- Job: knob for a wide file drawer, four per cabinet, 6,000 a year.
- It stands on a round foot whose seat is 11 mm across, 2 mm deep and 4 mm off the drawer front's face.
- An M4 screw comes up through the seat's centre and stands 7 mm above its floor.
- The cabinet's top projects 26 mm ahead of the drawer front's face. The knob should not reach past it.
- One knob may take the whole pull of 220 N.
- Fingers must get a grip behind it.
- Visible, handled daily, in a pewter tone.

The room ahead of the seat is 22 mm, so the knob is 20 high. Its cap is 32 mm across, and the rim's underside lies 9 mm above the seat, 13 mm off the drawer front, for the fingertips.

At 6,000 a year, zinc die casting pays, and it gives the domed shape without turning. A solid cap would be thick and prone to pores and sink marks, so it is hollow underneath round the stem. The stem widens from 10 to 11 mm toward the cap, which lets the die draw off from below. A tapered core leaves a pilot hole for the thread, 3.2 mm across at the mouth and 2.7 at its end. That is too tight for an M4 tap, so the hole is drilled out to 3.3, 13 deep, before tapping.

M4 is tapped 10 deep, and the screw uses 7 of that. Under 220 N the zinc thread is sheared at only about 3 MPa. Tumbling and nickel plating finish it.

CAD program (CadQuery, mm):

```python
"""Knob. A domed cap, hollow underneath, on a tapered stem."""

import cadquery as cq

KNOB_D = 32
KNOB_H = 20
KNOB_RIM = 12
STEM_D = 10
M4 = 4
M4_DEPTH = 10

r, stem, lip = KNOB_D / 2, STEM_D / 2, KNOB_RIM - 3

knob = (
    cq.Workplane("XZ")
    .moveTo(2, KNOB_H)
    .lineTo(0, KNOB_H)
    .lineTo(0, 0)
    .lineTo(stem, 0)
    .lineTo(stem + 0.5, KNOB_H - 4)
    .lineTo(r - 4.5, KNOB_RIM + 2)
    .lineTo(r - 3.5, lip)
    .lineTo(r - 2, lip)
    .radiusArc((r, KNOB_RIM), -5)
    .radiusArc((r - 4.5, KNOB_H - 2), -8)
    .radiusArc((2, KNOB_H), -25)
    .close()
    .revolve(360, (0, 0), (0, 1))
)
knob = knob.edges(
    cq.selectors.BoxSelector((-1, -1, KNOB_RIM + 1), (1, 1, KNOB_H - 3))
).fillet(1.5)

knob = knob.cut(cq.Workplane(obj=cq.Solid.makeCone(1.6, 1.35, KNOB_H - 4.5)))  # cored
knob = knob.cut(cq.Workplane("XY").circle(M4 / 2).extrude(M4_DEPTH))

result = knob
```
